- Screens the lifts and electronics of a bench instrument from its turntable, while the lifts' arms reach through.
- Datum: table axis and top of the bowl rim; 0° at the lifts, anticlockwise positive.
- To cover: -41 to 90°, up to the housing's top at 245 mm. The housing's upright edges lean by 0.6°.
- Radial room: the lid's skirt reaches radius 270; the rim's lugs begin at 273.5.
- Lugs: forks open at the top, for M3, 5 mm above the rim at -32.5, 0, 37.5 and 82.5°.
- Arms: 52 to 55 mm each side of 0°, with 5 mm shafts at 47 mm. They sweep heights from 21 to 216 mm, and are in place before the wall is lowered.
- A drip shield swings through between -26 and -10°, 50 to 59 mm up.
- Earth: the mains power supply stands behind the screen, so a metal screen needs an M4 stud for an earth wire, on its outer side at 75.5°, 19 mm above the rim.
- 400 a year, wiped with ethanol.

Only 3.5 mm lies between lid and lugs, so the screen must be thin and keep its curve. I chose 5052-H32 aluminium sheet, 1.52 mm thick, laser-cut flat, rolled to an inside radius of 272 and painted. It needs no mould, though it is 245 mm high and about 630 mm long round the curve.

Two slots let the arms travel. Each is about 22 mm wide and 229 mm high, which leaves 13 mm above the highest arm. They are open at the foot: with closed slots the wall could not be lowered over arms that are already fitted.

A cross slot, 19 mm high, joins one of them and passes the drip shield. The tongue between the slots hangs from a neck 24 mm wide, and its foot has a fixing of its own.

Three holes take pressed M3 studs, which drop into the forks with the wall. Another, 4 mm wide, takes the pressed M4 stud for the earth wire; the wall stays free of paint where the terminal sits. The end edges lean 0.6 degrees to follow the housing.

The part in build123d (millimetres):

```python
"""Bay wall. Heights count from the bench, 116 below the rim's top; angles count from the x axis, with the lifts at 112.5 degrees."""

from math import cos, radians, sin
from build123d import *

CHASSIS_Z = 59
RIM_Z, TOP_Z = 116, 361
MEDIUM = 1.52
HEAD_TURN = 22.5  # the lifts stand this far round from the back, which is at 90 degrees
DRAFT = 0.6
BAY_R, BAY_FROM, BAY_TO = 272, 71, 203  # the curved wall behind the table
LIFT_SLOT, LIFT_SLOT_Z, SHIELD_SLOT = (7.8, 12.4), 345, (81.5, 158, 177)
LUGS_AT, LUG_Z = (112.5, 80, 150, 195), 121  # the wall's fixings
WALL_EARTH = (188, 135)
CLEAR = {2.5: 2.9, 3: 3.4, 4: 4.5, 5: 5.5}  # clearance holes
HIGH = (Align.CENTER, Align.CENTER, Align.MAX)
UP = (0, 0, 1)
RIGHT = (1, 0, 0)
SIDES = (1, -1)


def polar(r, angle):
    return r * cos(radians(angle)), r * sin(radians(angle))


def prism(corners, z0, z1, draft=0):
    with BuildPart(mode=Mode.PRIVATE) as p:
        with BuildSketch(Plane.XY.offset(z0)):
            Polygon(*corners, align=None)
        extrude(amount=z1 - z0, dir=(0, 0, 1), taper=draft)
    return p.part


def sector(start, end, z0, z1, draft=0):
    return prism([(0, 0), *(polar(600, start + (end - start) * k / 3) for k in range(4))], z0, z1, draft)


def facing(x, y, z, way=UP):
    """A place whose z axis points this way."""
    return Plane((x, y, z), z_dir=way).location


def bores(places, d, depth=400, sink=0):
    """Holes, to be subtracted; each goes down from its place. sink: the diameter of a countersink."""
    with BuildPart(mode=Mode.PRIVATE) as p:
        Cylinder(d / 2, depth, align=HIGH)
        if sink:
            Cone(d / 2, sink / 2, (sink - d) / 2, align=HIGH)
    return [(place if isinstance(place, Location) else Pos(*place)) * p.part for place in places]


def turned(*profile):
    """A round piece from its profile of (radius, z)."""
    with BuildPart(mode=Mode.PRIVATE) as p:
        with BuildSketch(Plane.XZ):
            Polygon(*profile, align=None)
        revolve(axis=Axis.Z)
    return p.part


def ring(bore, d, height):
    return turned((bore / 2, 0), (d / 2, 0), (d / 2, height), (bore / 2, height))


LUGS = [Rot(0, 0, a) * facing(BAY_R, 0, LUG_Z, RIGHT) for a in LUGS_AT]
WALL_EARTH_AT = Rot(0, 0, WALL_EARTH[0]) * facing(BAY_R, 0, WALL_EARTH[1], RIGHT)

middle = 90 + HEAD_TURN
with BuildPart() as p:
    with Locations((0, 0, RIM_Z)):
        add(ring(2 * BAY_R, 2 * (BAY_R + MEDIUM), TOP_Z - RIM_Z))
    add(sector(BAY_FROM - 0.1, BAY_TO + 0.6, CHASSIS_Z, TOP_Z, DRAFT), mode=Mode.INTERSECT)
    for s in SIDES:
        add(sector(middle + s * LIFT_SLOT[0], middle + s * LIFT_SLOT[1], RIM_Z, LIFT_SLOT_Z), mode=Mode.SUBTRACT)
        add(sector(middle + s * 2.5, middle + s * LIFT_SLOT[1], LIFT_SLOT_Z - MEDIUM, LIFT_SLOT_Z), mode=Mode.SUBTRACT)
    add(sector(SHIELD_SLOT[0], middle - LIFT_SLOT[0], *SHIELD_SLOT[1:]), mode=Mode.SUBTRACT)
    add(bores([lug * Pos(0, 0, 5) for lug in LUGS[:1]], CLEAR[3], 10) + bores([lug * Pos(0, 0, 5) for lug in LUGS[1:]], 3, 10), mode=Mode.SUBTRACT)
    add(bores([WALL_EARTH_AT * Pos(0, 0, 5)], 4, 10), mode=Mode.SUBTRACT)

result = p.part
```
